When an air slide returns, its toolbar must stop softly against the block. A cushion on each of two guide shafts does this.
- Shaft: 19.00 mm, chromed, smooth, with no groove or collar.
- The toolbar must rest 6 mm from the block.
- The shaft's axis is 14.3 mm from the block's side, which is a mounting face; nothing may stand beyond it.
- Blow, shared by the two: 16 kg at 200 mm/s with 626 N of air force still pushing. The piston has 1.7 mm of spare travel inside.
- The cushion must stay against the toolbar as the slide moves, yet come off by hand.
- Exposed to coolant mist and dust. Quantity: 3,000 a year.

Polyether urethane of 90 Shore A takes repeated blows and resists oil and the water in coolant, which slowly breaks down the polyester kind, and a plain washer can be lathe-cut from tube without a mould.

Thickness is 6 mm, the gap the toolbar must keep. The hole is 18.35 mm, so the washer is stretched by about 0.65 mm on the shaft and holds by its own grip, with no groove to weaken the shaft or catch in its bearings.

Outside it is 26.5 mm free. Stretching swells it to about 27, a radius of 13.5 mm, which keeps it 0.8 inside the mounting face at rest. At the peak of a full blow it bulges, but stays 0.1 inside that face even at mid-thickness, if friction holds its ends. A washer of 27.5 mm would then stand about 0.1 beyond the face, and some 0.35 at mid-thickness, where nothing may stand.

I estimate that the pair gives by 0.73 mm. The moving load's 0.32 J and the air's 0.46 J then make a peak of about 2.1 kN, or 3.7 MPa on each washer, and the piston keeps about 1 mm of its spare travel. The squeeze needs a test.

The toolbar closes to the 6 mm gap with up to 626 N behind it, enough to crush a finger, and no washer of this thickness prevents that. The machine that takes the slide must guard the gap before it runs, and the slide's instructions must say so.

The model, in CadQuery:

```python
"""Retract bumper."""

import cadquery as cq

SHAFT_D = 19.05
BUMPER_D = 26.5  # stretched on, it stays inside the block's side mounting face, even as it bulges in a full blow
BUMPER_T = 6  # the toolbar closes to this gap, an unguarded pinch point
GRIP = 0.7  # hole under the shaft's nominal size; on the real 19.00 shaft the stretch is 0.65
hole = SHAFT_D - GRIP
outer = BUMPER_D
thickness = BUMPER_T

result = cq.Workplane("XY").circle(outer / 2).circle(hole / 2).extrude(thickness)
```
